This housing section joins a servo motor's frame to its brake housing, holds the rear bearing and lets the power leads out. We need 12,000 a year, sealed to IP67. Datum: front joint face z = 0, rear negative, y up.

- Frame: bore 122.5 H6, 5 deep. Brake housing: joint at z = -27, bore 122 H6. Both have a cross section 130 high with 85 mm arms.
- M5 screws pass at radius 68.5, at 30, 60, 150, 210, 240 and 330°. Those at 30 and 210° have their heads on the rear face, in pockets of the brake housing.
- Bearing: 47 × 14 mm, front at z = -5, floating; 750 N radial. A wave washer behind it works at 2.2 mm with 90 N. The ring must not creep.
- Winding board: 113 outside, 70 inside; wire ends reach z = -9.
- Terminal box: seat at y = 69.5, 58 wide about x = 13.5; M3 screws at x = -12 and 39, z = -4.8 and -23.3; its opening is 20 × 29 about z = -13.3. An earth lug needs an M4 thread inside.
- The brake, 114 mm across, starts at z = -26.

Hub, ribs, lead window and box pad come out of one die in A380, with a slide for the window. Both sides are then turned, so the two spigots and the bearing seat share an axis.

The bearing seat's floor lies at z = -21.2: 5 + 14 + 2.2 mm. Behind it a 3.8 mm wall ends at z = -25, clear of the brake. Six ribs brace the hub and stop at z = -14, 5 mm behind the wire ends. A groove in the seat takes an O-ring that grips the floating outer ring.

Each spigot is 0.04 mm under its bore and 4.6 mm long. Its groove leaves 1.2 mm for 1.5 mm cord. The box pad has a recess 0.8 mm deep for a 1 mm gasket, so the box stands on metal and the squeeze is fixed.

The side screw holes leave only 1.1 to 1.6 mm to the drafted outside. The screw circle and the outline set that, and I accept it because the screws clamp along their axes.

The model, in build123d:

```python
"""Rear bracket, with z = 0 at its front joint face.

FRAME_AT, BRACKET_AT, REAR_BEARING_AT and POWER_AT count from the motor's mounting face instead.
"""

import math
from build123d import *

FLANGE_L = 17.5
FRAME_L = 79.5
BRACKET_L = 27
FRAME_AT = -FLANGE_L
BRACKET_AT = FRAME_AT - FRAME_L
STOCK = 0.5  # on cast faces that are machined
DRAFT = 1
PIN_DRAFT = 1.5
CORE_DRAFT = 2
LEAD_IN = 0.5
PLAY = 0.02  # a side, off each spigot
PITCH = {2.5: 0.45, 3: 0.5, 4: 0.7, 5: 0.8}
CLEAR = {2.5: 2.9, 3: 3.4, 4: 4.5, 5: 5.5}
DRILL_POINT = 140
SQUEEZE = 0.2  # of a flat gasket's thickness
SIZE, ARM, COVE_R, EDGE_R = 130, 85, 13, 1.8
SIDE_CROWN, SIDE_EDGE = 64.6, 63.2  # the sides are crowned
TIE_R, TIE_ANGLES, BRACKET_SCREW_ANGLES, PORT_ANGLES = 68.5, (60, 150, 240, 330), (30, 210), (120, 300)
STATOR_BORE = 122
REAR_BORE = 122.5
LEAD_CORE, POCKET_CORE, SAVER_D, CORE_L = 4.4, 6, 4, 12  # core pins in the corners of the cross
SPIGOT_L = 4.6
SEAL_LAND = 0.7
SEAL_W = 2
SEAL_DEPTH = 1.2
CORNER_D = 165
RIB_T = 3.5
REAR_BEARING, REAR_BEARING_AT = (20, 47, 14), -102  # 6204
WAVE_H = 2.2
REAR_SEAT_D, CREEP_DEPTH = 47.01, 1.3  # a greased O-ring in the seat keeps the floating ring from creeping round
POWER_AT, POWER_Y, BOX_PAD_TOP, BOX_W = -101.8, 13.5, 69.5, 58
BOX_SCREWS = [(x, y) for x in (-18.5, 0) for y in (-25.5, 25.5)]  # along z and x, from POWER_AT and POWER_Y
BOX_THREAD, BOX_GASKET, GASKET_SEAT = 6.5, 1, (33, 44, 8)  # the feet stand on metal, with the gasket sunk between them
GASKET_FLOOR = BOX_PAD_TOP - BOX_GASKET * (1 - SQUEEZE)
REAR_SEAT = REAR_BEARING_AT - REAR_BEARING[2] - WAVE_H - BRACKET_AT
BRACKET_WALL, BRACKET_HUB_END, BRACKET_HOLE, BRACKET_RIB_END = -25, -4, 30, -14
BRACKET_ROOM_R, BRACKET_HUB_R, BRACKET_RIBS = 58.2, 28.1, (0, 45, 180, 225, 270, 315)
COVE_SAVER, SIDE_SAVER, SIDE_SAVER_L = (39, 51.5), (24, 60.2), 20
WINDOW_AT, WINDOW, PAD_POCKET, PAD_POCKETS = -13.5, (30, 13), (13, 7), [(-21.5, 9.5), (21.5, 6.5)]
EARTH_AT, EARTH_FACE, EARTH_BOSS_D = (-34, 19), -17.5, 9


def slope(length, angle):
    return abs(length) * math.tan(math.radians(angle))


def around(radius, angles, z=0):
    """Places on a circle, each with its x pointing outward."""
    return [Rot(0, 0, a) * Pos(radius, 0, z) for a in angles]


def square(pitch, x=0, y=0):
    return [(x + i * pitch / 2, y + j * pitch / 2) for i, j in ((1, 1), (-1, 1), (-1, -1), (1, -1))]


def on_top(x, y, z):
    """A place on an upward face of a housing, with its z pointing out of it."""
    return Location(Plane((x, y, z), x_dir=(0, 0, 1), z_dir=(0, 1, 0)))


def outline(points, plane=Plane.XY):
    """A closed figure through (x, y) or (x, y, corner radius)."""
    with BuildSketch() as figure:
        Polygon(*[p[:2] for p in points], align=None)
        for x, y, radius in (p for p in points if len(p) == 3):
            fillet(figure.vertices().sort_by_distance((x, y, 0))[0], radius)
    face = figure.sketch.face()
    return plane * (face if face.normal_at().Z > 0 else -face)


def section(points):
    return outline(points, Plane.XZ)


def spigot(bore, root, way):
    """A spigot's contour from its root to its end, for that bore."""
    r, end = bore / 2 - PLAY, root + way * SPIGOT_L
    return [(r, root), (r, end - way * 0.4), (r - 0.4, end)]


def seal_groove(bore, root, way):
    """Floor radius and both flanks of the O-ring groove on that spigot."""
    return bore / 2 - SEAL_DEPTH, *sorted((root + way * SEAL_LAND, root + way * (SEAL_LAND + SEAL_W)))


def groove_section(floor, low, high):
    return section([(floor, low), (floor + 2, low), (floor + 2, high), (floor, high)])


def drill_depth(size, thread):
    return thread + 2 * PITCH[size]


def tapped(size, thread, point=DRILL_POINT):
    """A blind tapped hole below the origin, with its drilled run-out."""
    core, deep = (size - PITCH[size]) / 2, drill_depth(size, thread)
    with BuildPart() as hole:
        revolve(section([(0, 0), (size / 2, 0), (size / 2, -thread), (core, -thread), (core, -deep), (0, -deep - slope(core, 90 - point / 2))]), Axis.Z)
    return hole.part


def body_outline(inset=0.0, z=0.0):
    """The cross with its four coves and crowned sides."""
    arm, crown, edge = ARM / 2 - inset, SIDE_CROWN - inset, SIDE_EDGE - inset
    with BuildSketch() as cross:
        with BuildLine():
            right = ThreePointArc((edge, -arm), (crown, 0), (edge, arm))
            left = ThreePointArc((-edge, arm), (-crown, 0), (-edge, -arm))
            Line(right @ 1, left @ 0)
            Line(left @ 1, right @ 0)
        make_face()
        Rectangle(2 * arm, SIZE - 2 * inset)
        coves = [v for v in cross.vertices() if max(abs(v.X), abs(v.Y)) < arm + 1]
        fillet([v for v in cross.vertices() if v not in coves], EDGE_R - inset)
        fillet([v for v in cross.vertices() if max(abs(v.X), abs(v.Y)) < arm + 1], COVE_R + inset)
    return Pos(0, 0, z) * cross.sketch.face()


def drafted(face, amount, angle, way=(0, 0, 1)):
    """A face drawn out along way, or against it, narrowing by that angle."""
    way = Vector(way) * math.copysign(1, amount)
    return Solid.extrude_taper(face if face.normal_at().dot(way) > 0 else -face, way * abs(amount), angle)


def oblong(width, height, corner, place):
    with BuildSketch() as shape:
        RectangleRounded(width, height, corner)
    return place * shape.sketch.face()


def post(diameter, root, end, angle=CORE_DRAFT):
    """A drafted round boss or core pin, with that diameter at its end."""
    with BuildPart() as cone:
        revolve(section([(0, root), (diameter / 2 + slope(end - root, angle), root), (diameter / 2, end), (0, end)]), Axis.Z)
    return cone.part


def rib(hub, wall, floor, end):
    """A drafted rib along +x, rooted in a hub, a wall and the floor between them."""
    return drafted(oblong(wall - hub + 2, RIB_T, 0.5, Pos((hub + wall) / 2, 0, floor - math.copysign(0.5, end - floor))), end - floor + math.copysign(0.5, end - floor), CORE_DRAFT)


def core(mouth, *steps):
    """A round, drafted core that enters at z = mouth. Its flanks from the outside in: (radius where it begins, z where it ends, corner radius at its deeper end)."""
    points, start = [], mouth
    for radius, end, *corner in steps:
        ends = [(radius, start), (radius - slope(end - start, PIN_DRAFT), end)]
        deeper = abs(end - mouth) > abs(start - mouth)
        ends[deeper] += tuple(corner)
        points, start = points + ends, end
    with BuildPart() as steel:
        revolve(section(points if start == mouth else [(0, mouth), *points, (0, start)]), Axis.Z)
    return steel.part


def pins(diameter, radius, angles, root, end):
    """Core pins on a circle: leads for screw holes, or blind pockets that keep a casting's wall even."""
    return [p * post(diameter, root, end, PIN_DRAFT) for p in around(radius, angles)]


def in_corners(x, y):
    """A place in each of the eight corners of the cross."""
    return [p for i, j in square(2) for p in ((i * x, j * y), (i * y, j * x))]


BRACKET_FRONT = [(CORNER_D / 2, 0), *spigot(REAR_BORE, 0, 1), (REAR_BORE / 2 - 4, SPIGOT_L)]
BRACKET_REAR = [(CORNER_D / 2, -BRACKET_L), *spigot(STATOR_BORE, -BRACKET_L, -1), (STATOR_BORE / 2 - 4, -BRACKET_L - SPIGOT_L)]
BRACKET_BORE = [(REAR_BEARING[1] / 2 + LEAD_IN, BRACKET_HUB_END), (REAR_SEAT_D / 2, BRACKET_HUB_END - LEAD_IN), (REAR_SEAT_D / 2, REAR_SEAT), (BRACKET_HOLE / 2 - 1, REAR_SEAT)]
CREEP_AT = REAR_BEARING_AT - REAR_BEARING[2] / 2 - BRACKET_AT
CREEP_GROOVE = (REAR_BEARING[1] / 2 + CREEP_DEPTH, CREEP_AT - SEAL_W / 2, CREEP_AT + SEAL_W / 2)
BOX_SCREW_PLACES = [(POWER_Y + y, BOX_PAD_TOP, POWER_AT - BRACKET_AT + x) for x, y in BOX_SCREWS]


def pad_cores():
    """The way of the power leads through the bracket's roof, and two blind pockets beside it"""
    top = on_top(POWER_Y, BOX_PAD_TOP + 1, WINDOW_AT)
    window = drafted(oblong(WINDOW[1] + 0.8, WINDOW[0] + 0.8, 3, top), -22, PIN_DRAFT, (0, 1, 0))
    return [window, *[drafted(oblong(*PAD_POCKET, 2, top * Pos(0, y)), -depth, 3, (0, 1, 0)) for y, depth in PAD_POCKETS]]


def bracket_room():
    """The room for the coil ends and their leads, about the bearing's hub"""
    return core(SPIGOT_L + STOCK, (BRACKET_ROOM_R, REAR_SEAT, 1.5), (BRACKET_HUB_R, BRACKET_HUB_END, 2), (REAR_BEARING[1] / 2 - STOCK, REAR_SEAT + STOCK, 0.8), (BRACKET_HOLE / 2, BRACKET_WALL))


def bracket_cores(root, way):
    """The core pins of one joint face."""
    end = root + way * CORE_L
    return [*pins(LEAD_CORE, TIE_R, TIE_ANGLES + BRACKET_SCREW_ANGLES, root, end), *pins(POCKET_CORE, TIE_R, PORT_ANGLES, root, end),
            *[Pos(*p) * post(SAVER_D - 0.8, root, end, PIN_DRAFT) for p in in_corners(*COVE_SAVER)]]


def bracket_casting():
    front, rear, back = SPIGOT_L + STOCK, -BRACKET_L - SPIGOT_L - STOCK, -BRACKET_L - STOCK
    with BuildSketch(Plane.XY.offset(STOCK)) as outside:
        add(body_outline())
        with Locations((POWER_Y, BOX_PAD_TOP + 0.9)):
            RectangleRounded(BOX_W, 12, 1, align=(Align.CENTER, Align.MAX))
    with BuildPart() as casting:
        add(drafted(outside.sketch.face(), back - STOCK, DRAFT))
        add(post(REAR_BORE + 2 * STOCK, 0, front))
        add(post(STATOR_BORE + 2 * STOCK, -BRACKET_L, rear))
        add(pad_cores(), mode=Mode.SUBTRACT)
        add([bracket_room(), core(rear, (BRACKET_ROOM_R, BRACKET_WALL, 1))], mode=Mode.SUBTRACT)
        with Locations(*around(0, BRACKET_RIBS)):
            add(rib(BRACKET_HUB_R, BRACKET_ROOM_R, REAR_SEAT, BRACKET_RIB_END))
        with Locations(EARTH_AT):
            add(post(EARTH_BOSS_D, REAR_SEAT - 0.5, EARTH_FACE))
        add(bracket_cores(STOCK, -1) + bracket_cores(back, 1), mode=Mode.SUBTRACT)
        # these open only behind, where the brake housing covers them, and none lies under the window
        with Locations(*in_corners(*SIDE_SAVER)[1:]):
            add(post(SAVER_D, back, back + SIDE_SAVER_L, PIN_DRAFT), mode=Mode.SUBTRACT)
    return casting.part


with BuildPart() as bracket:
    add(bracket_casting())
    for contour, far in ((BRACKET_FRONT, 10), (BRACKET_REAR, -40)):
        revolve(section([*contour, (contour[-1][0], far), (contour[0][0], far)]), Axis.Z, mode=Mode.SUBTRACT)
    revolve(section([(BRACKET_BORE[-1][0], BRACKET_HUB_END), *BRACKET_BORE]), Axis.Z, mode=Mode.SUBTRACT)
    revolve(groove_section(*seal_groove(REAR_BORE, 0, 1)), Axis.Z, mode=Mode.SUBTRACT)
    revolve(groove_section(*seal_groove(STATOR_BORE, -BRACKET_L, -1)), Axis.Z, mode=Mode.SUBTRACT)
    with Locations((0, 0, CREEP_AT)):
        Cylinder(CREEP_GROOVE[0], SEAL_W, mode=Mode.SUBTRACT)
    split(bisect_by=Plane.XZ.offset(-BOX_PAD_TOP))
    extrude(oblong(*GASKET_SEAT, on_top(POWER_Y, GASKET_FLOOR, WINDOW_AT)), BOX_GASKET, mode=Mode.SUBTRACT)
    with Locations(*around(TIE_R, TIE_ANGLES + BRACKET_SCREW_ANGLES)):
        Hole(CLEAR[5] / 2)
    with Locations(EARTH_AT):
        Hole(4 / 2)
    with Locations(*[on_top(*p) for p in BOX_SCREW_PLACES]):
        add(tapped(3, BOX_THREAD), mode=Mode.SUBTRACT)

result = bracket.part
```
